The lower of two heated plates that toast two sandwiches. Positions in mm (x, y back, d down) from its centre, in the plane where the plates meet.

- Bread: slices of 100 x 110 side by side; seal the edges and cut each sandwich into two triangles.
- Upper plate: cutting crests 0.25 above the plane, along x 0 and from the rear middle to both front corners. Hinge barrels, for 4 mm pins at y 74, end at x ±66.1.
- Heater: 6.5 tube, loop 150 x 54 on centre lines, corner radius 20, open at the rear between its ends at x ±22.
- Shell: screw bosses at (±43, 66.5), d 11; at (±83, -66.5) pegs leave d 8.8 to 11 free. A screen at y 59 rises to d 13, less high by the M3 screws.
- M3 screws: earth at (-32, 66.5); lead guard at (19.1, 57.9), d 13.
- Thermal fuse: 5 mm sleeve under a clip 8 wide, screwed 11 from its axis.
- Load: 274 N on the face, 87 N per hinge, 250 °C.
- 200,000 a year.

The plate has to spread heat and carry hinges, studs and a heater, so it is one pressure die casting in A380 aluminium, coated with PTFE. The floor and pockets are 1.8 mm thick, and the skirt has 3° of draft outside and 5° inside.

Four coved pockets, 8 mm deep, lie below lands that crush the bread's edges. The rim stands 4.5 mm above them at the front, and 4.25 mm along the rest of the sides and the rear. Bevelled ribs end 0.25 mm below the meeting plane, 0.5 mm from the upper ones, so they cut without touching.

The heater beds in a round groove under pockets and lands alike, and the groove's lips are upset over it. Hinge barrels 10 mm across stand just outboard of the upper plate's. From each a 6 mm wide stay runs over the pocket's back to the heater's ridge.

The rear lugs are screwed down. The front tabs, 2 mm thick, slide between their pegs as the plate grows. A half-round cradle takes the fuse, and two horns keep its clip from turning.

CAD program (CadQuery, mm):

```python
"""Lower plate."""

from math import atan2, cos, degrees, hypot, radians, sin, sqrt, tan
import cadquery as cq

MEET_Z = 50
HINGE_Y = 74
LAND, SKIRT, KNUCKLE_X = 4.5, 11, 70
BASE_STOP, LID_STOP = 70, 31
BASE_GUARD_X, LID_GUARD_X = 20, 28
OPEN = BASE_STOP + LID_STOP  # the sloping rear edges of the shells meet
SIDE_GAP = 1
CLEAR_D = 3.4
SCREEN_Y = 59
RIB_T = 1.4
PLATE_W, PLATE_D, PLATE_R, PLATE_T, RIM_T = 216, 124, 7, 1.8, 1.5
CAST_DRAFT, CORE_DRAFT, RIM_DRAFT = 3, 5, 12
POCKET_DEPTH, COVE_R, LAND_W, DIAGONAL_LAND = 8, 12, 10.5, 4.5
MOUTH_R, FLOOR_R = 6.5, 3
CREST_W, CREST_GAP, ROOT_R = 0.9, 0.25, 0.8
MARK, MARK_TIPS, MARK_R, MARK_H = (35, -27), [(24, -37), (62, -37), (24.5, 10)], 1, 1
KNUCKLE_R, KNUCKLE_W, KNUCKLE_DRAFT, ARM_DEPTH = 5, 7.4, 1.5, 3
LUG_Y, LUG_D, LUG_H = 66.5, 8, 5
FIX_X, EARTH_X = 43, -32  # lugs for the plate screws and the earth screw
TAB_X = 83
TAB_Y = -66.5
TAB_W = 12
TAB_T = 2
STUD_D, STUD_H, TAP_D, TAP_DEPTH = 6.2, 7, 3, 7
STAY_W, STAY_H, STAY_KNEE_Y = 6, 2.5, 45
PIN_D = 4
HEATER_D = 6.5
LOOP_X = 75
LOOP_Y = 27
LOOP_R = 20
COLD_END_X = 22
LIP_T, LIP_H, LIP_FLARE, LIP_END_X, CORE_W, STAKE_SINK = 1.2, 2.9, 10, 30, 3, 0.76
RIDGE_W = HEATER_D + 2 * (LIP_H * tan(radians(LIP_FLARE)) + LIP_T)
FUSE_X = -3.5
FUSE_Y = 3
FUSE_D = 5
CRADLE_L = 12
CRADLE_W = 7.6
CLIP_X = 7.5
CLIP_W = 8
CLIP_GRIP = 0.5
FUSE_DEPTH = LAND + PLATE_T + STUD_H + CLIP_GRIP - FUSE_D / 2
GUARD_R = 3.4
GUARD_WIRE = 0.6
GUARD_Y = 67
GUARD_DEPTH = 16.5
TAIL_L = 8.5
EYE_R = 2.1
ON_BASE = cq.Location((0, 0, MEET_Z))
ON_LID = (
    cq.Location((0, HINGE_Y, MEET_Z))
    * cq.Location((0, 0, 0), (1, 0, 0), -OPEN)
    * cq.Location((0, -HINGE_Y, 0))
    * cq.Location((0, 0, 0), (0, 1, 0), 180)
)
GUARD_ENDS = [
    cq.Vector(*(on * cq.Location((x, GUARD_Y, -GUARD_DEPTH))).toTuple()[0])
    for on, x in ((ON_BASE, BASE_GUARD_X), (ON_LID, LID_GUARD_X))
]
GUARD_WAY = GUARD_ENDS[1] - GUARD_ENDS[0]
TAIL_WAY = cq.Vector(0, 0, 1).cross(GUARD_WAY).normalized()
TAIL_ROOT = GUARD_WAY.cross(TAIL_WAY).normalized() * GUARD_R
EYE = TAIL_ROOT + TAIL_WAY * TAIL_L + cq.Vector(0, 0, 1).cross(TAIL_WAY) * EYE_R


def level(depth):
    return cq.Workplane("XY", origin=(0, 0, -depth))


def slope(angle):
    return tan(radians(angle))


def rounded(width, depth, radius):
    return cq.Sketch().rect(width, depth).vertices().fillet(radius)


def triangle(leg_inset, diagonal_inset, radius, z):
    """A quarter of the plate, between the centre rib, the front rim and a diagonal rib."""
    w, d = PLATE_W / 2, PLATE_D
    share = 1 - diagonal_inset * hypot(w, d) / (w * d)
    cell = cq.Wire.makePolygon(
        [
            cq.Vector(leg_inset, leg_inset - d / 2, z),
            cq.Vector(w * (share - leg_inset / d), leg_inset - d / 2, z),
            cq.Vector(leg_inset, d * (share - leg_inset / w) - d / 2, z),
        ],
        close=True,
    )
    return cell.fillet2D(radius, cell.Vertices())


def pocket(grow):
    """A pocket below its land at z = 0, or with grow its back. The sides are coved."""
    mouth = sqrt(COVE_R ** 2 - (COVE_R - POCKET_DEPTH) ** 2)
    sections = []
    for a in map(radians, (76, 58, 40, 22, 4)):
        inset = mouth - (COVE_R + grow) * sin(a)
        depth = POCKET_DEPTH - COVE_R + (COVE_R + grow) * cos(a)
        radius = FLOOR_R + (MOUTH_R - FLOOR_R + grow) * sin(a)
        sections.append(triangle(LAND_W + inset, DIAGONAL_LAND + inset, radius, -depth))
    return cq.Workplane(obj=cq.Solid.makeLoft(sections))


def mark():
    """The three-armed ridge on a pocket's floor."""
    centre = cq.Vector(*MARK, -POCKET_DEPTH)
    tips = [cq.Vector(*tip, -POCKET_DEPTH) for tip in MARK_TIPS]
    ways = [(tip - centre).normalized() for tip in tips]
    star = [p for k in range(3) for p in (tips[k], centre + (ways[k] + ways[(k + 1) % 3]).normalized() * MARK_R)]
    top = centre + cq.Vector(0, 0, MARK_H)
    outlines = [star] + [[star[k - 1], star[k], top] for k in range(len(star))]
    faces = [cq.Face.makeFromWires(cq.Wire.makePolygon(o, close=True)) for o in outlines]
    return cq.Workplane(obj=cq.Solid.makeSolid(cq.Shell.makeShell(faces)))


def four(shape, depth):
    """A feature of one pocket at all four."""
    front = shape.translate((0, 0, -depth))
    rear = shape.rotate((0, 0, 0), (0, 0, 1), 180).translate((PLATE_W / 2, 0, -depth))
    return front.union(rear).mirror("YZ", union=True)


def cutting_ribs():
    """Bevelled ribs down the middle and along both diagonals."""
    diagonal, turn = hypot(PLATE_W / 2, PLATE_D), degrees(atan2(PLATE_W / 2, PLATE_D))
    height = LAND - CREST_GAP
    crest = CREST_W / 2
    root = crest + height * slope(RIM_DRAFT)
    section = (
        cq.Sketch()
        .polygon([
            (-2.5, -0.5), (2.5, -0.5), (2.5, 0), (root, 0), (crest, height),
            (-crest, height), (-root, 0), (-2.5, 0), (-2.5, -0.5),
        ])
        .vertices(cq.selectors.BoxSelector((-2, -0.1, -1), (2, 0.1, 1)))
        .fillet(ROOT_R)
    )
    ribs = []
    for x, length, angle in ((0, PLATE_D - 2.4, 0), (PLATE_W / 4, diagonal - 8.4, turn), (-PLATE_W / 4, diagonal - 8.4, -turn)):
        ribs.append(
            cq.Workplane("XZ")
            .placeSketch(section)
            .extrude(length / 2, both=True)
            .rotate((0, 0, 0), (0, 0, 1), angle)
            .translate((x, 0, -LAND))
        )
    return ribs[0].union(ribs[1]).union(ribs[2])


def knuckles():
    """Two hinge barrels on arms from the rear skirt."""
    root = PLATE_D / 2 - 1
    slab = (
        level(SKIRT)
        .center(KNUCKLE_X, HINGE_Y)
        .rect(KNUCKLE_W, 40)
        .extrude(SKIRT + KNUCKLE_R + 1, taper=KNUCKLE_DRAFT)
    )
    barrel = cq.Workplane("YZ").moveTo(HINGE_Y, 0).circle(KNUCKLE_R).extrude(PLATE_W / 2, both=True)
    arm = (
        cq.Workplane("YZ")
        .polyline([
            (root, -SKIRT), (LUG_Y, -SKIRT), (HINGE_Y + 2, 1 - KNUCKLE_R),
            (HINGE_Y, 0), (HINGE_Y - 3, -ARM_DEPTH + 2), (root, -ARM_DEPTH),
        ])
        .close()
        .extrude(PLATE_W / 2, both=True)
    )
    return barrel.union(arm).intersect(slab).mirror("YZ", union=True)


def stays():
    """A rib carries each hinge arm on past the skirt and the shell's screen, over the back of a pocket, to the heater's ridge."""
    back, reach = LAND + PLATE_T, (HEATER_D + LIP_T) / 2
    crest = back + POCKET_DEPTH + STAY_H
    inside = (
        level(back)
        .placeSketch(rounded(2 * (LOOP_X + reach), 2 * (LOOP_Y + reach), LOOP_R + reach))
        .extrude(back - crest)
    )
    beyond = (
        cq.Workplane("YZ")
        .polyline([(LUG_Y, -SKIRT), (SCREEN_Y - RIB_T, -SKIRT - SIDE_GAP), (STAY_KNEE_Y, -crest), (LUG_Y, -crest)])
        .close()
        .extrude(PLATE_W / 2, both=True)
    )
    return (
        level(back)
        .center(KNUCKLE_X, LUG_Y / 2)
        .rect(STAY_W, LUG_Y)
        .extrude(back - crest, taper=CAST_DRAFT)
        .cut(inside)
        .cut(beyond)
        .mirror("YZ", union=True)
    )


def heater_loop():
    x, y = LOOP_X - LOOP_R, LOOP_Y - LOOP_R
    return (
        cq.Workplane("XY")
        .moveTo(COLD_END_X, LOOP_Y)
        .lineTo(x, LOOP_Y)
        .tangentArcPoint((LOOP_X, y), relative=False)
        .lineTo(LOOP_X, -y)
        .tangentArcPoint((x, -LOOP_Y), relative=False)
        .lineTo(-x, -LOOP_Y)
        .tangentArcPoint((-LOOP_X, -y), relative=False)
        .lineTo(-LOOP_X, y)
        .tangentArcPoint((-x, LOOP_Y), relative=False)
        .lineTo(-COLD_END_X, LOOP_Y)
    )


def channel():
    """A ridge that beds the heater in a round groove, and leads its heat into pockets and lands alike. Between the pockets a
    slot cores it out. The press drives the heater home and upsets both lips all along, so that their tips flow down into
    the wedges over the tube. Drawn staked: as cast, the lips stand LIP_H past the tube's axis and their mouth flares by
    LIP_FLARE a side, so that the bent loop goes in."""
    root, tip = POCKET_DEPTH + (PLATE_T + HEATER_D) / 2, LIP_H - STAKE_SINK
    wide = RIDGE_W / 2 + (root + LIP_H) * slope(CAST_DRAFT)
    narrow = wide - (root + tip) * slope(CAST_DRAFT)
    core = CORE_W / 2
    core_end = core - (root + 1) * slope(CAST_DRAFT)
    section = (
        cq.Sketch()
        .polygon([(-narrow, -tip), (narrow, -tip), (wide, root), (-wide, root), (-narrow, -tip)])
        .circle(HEATER_D / 2, mode="s")
        .polygon([(-core, 0), (core, 0), (core_end, root + 1), (-core_end, root + 1), (-core, 0)], mode="s")
    )
    ridge = cq.Workplane("YZ", origin=(COLD_END_X, LOOP_Y, 0)).placeSketch(section).sweep(heater_loop())
    gap = level(LIP_H).center(0, LOOP_Y).rect(2 * LIP_END_X, 20).extrude(LIP_H + root + 1, taper=CAST_DRAFT)
    return ridge.cut(gap)


def studs():
    """Tips of the tapped studs on the plate's back: for the wire guard, and for the fuse clip."""
    tip = -LAND - PLATE_T - STUD_H
    eye = (round(BASE_GUARD_X + EYE.x, 1), round(GUARD_Y + EYE.y, 1), round(EYE.z + GUARD_WIRE / 2 - GUARD_DEPTH, 2))
    return [eye, (CLIP_X, FUSE_Y, tip)]


def casting():
    """A tray with a rim and a skirt, four pockets, and the heater's channel on its back."""
    back = LAND + PLATE_T
    rim = SKIRT * slope(CAST_DRAFT) + RIM_T
    heater_depth = back + POCKET_DEPTH + HEATER_D / 2

    cast = level(SKIRT).placeSketch(rounded(PLATE_W, PLATE_D, PLATE_R)).extrude(SKIRT, taper=CAST_DRAFT)
    core = (
        level(SKIRT)
        .placeSketch(rounded(PLATE_W - 2 * RIM_T, PLATE_D - 2 * RIM_T, PLATE_R - RIM_T))
        .extrude(SKIRT - back, taper=CORE_DRAFT)
    )
    cast = cast.cut(core).faces(cq.selectors.NearestToPointSelector((0, 0, -back))).edges().fillet(1)
    cast = cast.union(four(pocket(PLATE_T), LAND))
    cast = cast.union(stays())
    cast = cast.union(channel().translate((0, 0, -heater_depth)))

    tray = (
        level(0)
        .placeSketch(rounded(PLATE_W - 2 * rim, PLATE_D - 2 * rim, PLATE_R - rim))
        .extrude(-LAND, taper=RIM_DRAFT)
    )
    cast = cast.cut(tray).faces(cq.selectors.NearestToPointSelector((0, 0, -LAND))).edges().fillet(1)
    # only the front rims meet: steam gets out, and the hinge isn't prised
    cast = cast.cut(cq.Workplane("XY").box(PLATE_W, PLATE_D, 2 * CREST_GAP).translate((0, 2 * PLATE_R, 0)))
    cast = cast.cut(four(pocket(0), LAND))
    cast = cast.union(four(mark(), LAND))
    cast = cast.union(cutting_ribs())
    cast = cast.union(knuckles())

    lug = (
        cq.Workplane("XY", origin=(0, LUG_Y, -SKIRT))
        .moveTo(-LUG_D / 2, PLATE_D / 2 - 1 - LUG_Y)
        .lineTo(LUG_D / 2, PLATE_D / 2 - 1 - LUG_Y)
        .lineTo(LUG_D / 2, 0)
        .threePointArc((0, LUG_D / 2), (-LUG_D / 2, 0))
        .close()
        .extrude(LUG_H, taper=CAST_DRAFT)
    )
    for x in (-FIX_X, FIX_X, EARTH_X):
        cast = cast.union(lug.translate((x, 0, 0)))

    # front tabs
    cast = cast.union(
        level(SKIRT)
        .pushPoints([(-TAB_X, TAB_Y + 1), (TAB_X, TAB_Y + 1)])
        .rect(TAB_W, 9)
        .extrude(TAB_T, taper=CORE_DRAFT)
    )

    for x, y, z in studs():
        stud = cq.Solid.makeCone(STUD_D / 2, STUD_D / 2 - (z + back) * slope(CAST_DRAFT), -z - back)
        cast = cast.union(cq.Workplane(obj=stud.moved(cq.Location((x, y, z)))))

    # a cradle for the thermal fuse, and two horns that keep its clip from turning
    cast = cast.union(
        cq.Workplane("XY", origin=(FUSE_X, FUSE_Y, -back))
        .placeSketch(rounded(CRADLE_W + 0.4, CRADLE_L, 1))
        .extrude(back - FUSE_DEPTH + 0.5, taper=CAST_DRAFT)
    )
    for side in (-1, 1):
        cast = cast.union(
            cq.Workplane("XY", origin=(FUSE_X + FUSE_D + 0.3, FUSE_Y + side * (CLIP_W + 2.3) / 2, -back))
            .placeSketch(rounded(FUSE_D, 2.6, 1))
            .extrude(-STUD_H - 1.2, taper=CAST_DRAFT)
        )
    return cast.cut(
        cq.Workplane("XZ", origin=(FUSE_X, FUSE_Y, -FUSE_DEPTH))
        .circle(FUSE_D / 2)
        .extrude((CRADLE_L + 1) / 2, both=True)
    )


part = casting()
part = part.cut(cq.Workplane("YZ", origin=(0, HINGE_Y, 0)).circle(PIN_D / 2).extrude(PLATE_W / 2, both=True))
for x in (-FIX_X, FIX_X, EARTH_X):
    bore = TAP_D if x == EARTH_X else CLEAR_D
    part = part.cut(cq.Workplane("XY", origin=(x, LUG_Y, -SKIRT)).circle(bore / 2).extrude(LUG_H))
for tip in studs():
    part = part.cut(cq.Workplane("XY", origin=tip).circle(TAP_D / 2).extrude(TAP_DEPTH))

result = part
```
